A drive thruster hangs from the underside of an underwater vehicle's wing on an upright plate, which stands across the thrust. By itself that plate would rock on its thin top edge. The part wanted here goes between the two.

- The upright is acrylic, 6 mm thick, with a tab 26 wide and 4.7 high in the middle of its top edge.
- The wing is a 5 mm plate. Two M3 screws pass down through it into the upright's edge, 20 each side of the tab's centre.
- Thrust is 13 N in either direction, 51 below the wing.
- The part must stay with the upright when the thruster is taken off.
- It works under water, fresh or salt; 400 are needed a year.

The thrust makes a moment of 13 × 51 = 663 N mm at the wing. On the bare 6 mm edge, that presses with 663 / 3 = 221 N along one corner. A foot 20 wide in the thrust's direction brings it down to 66 N, and spreads it on the wing.

I laser cut the foot from 5 mm acrylic, the same material as the upright, so that the two can be cemented. It is a round-ended strip, 50 × 20. The tab enters a slot of 26.3 × 6.3, which leaves 0.3 for the cement and nearly 7 mm of plate on each side. At 5 mm the foot is a little thicker than the tab is high, so the tab doesn't hold it off the wing. That needs sheet near its nominal thickness: cast acrylic may be out by 0.9 mm at 5 mm, and by 1 mm at 6 mm. Both sheets are therefore measured before cutting: the foot's must be at least 4.8 thick, and the upright's at most 6.2, to enter the slot. Two 3.6 mm holes, 40 apart, let the screws through.

The part in CadQuery (millimetres):

```python
"""Bracket foot. It spreads the thruster's moment under the wing."""

import cadquery as cq

SHEET = 5
PLAY = 0.3  # tab in slot
M3_HOLE = 3.6
BRACKET_T = 6
BRACKET_SCREWS = 40
BRACKET_FOOT, BRACKET_TAB = (20, 50), 26

foot = (
    cq.Workplane("XY")
    .slot2D(*BRACKET_FOOT[::-1], angle=90)
    .rect(BRACKET_T + PLAY, BRACKET_TAB + PLAY)
    .rarray(1, BRACKET_SCREWS, 1, 2)
    .circle(M3_HOLE / 2)
    .extrude(SHEET)
)

result = foot
```
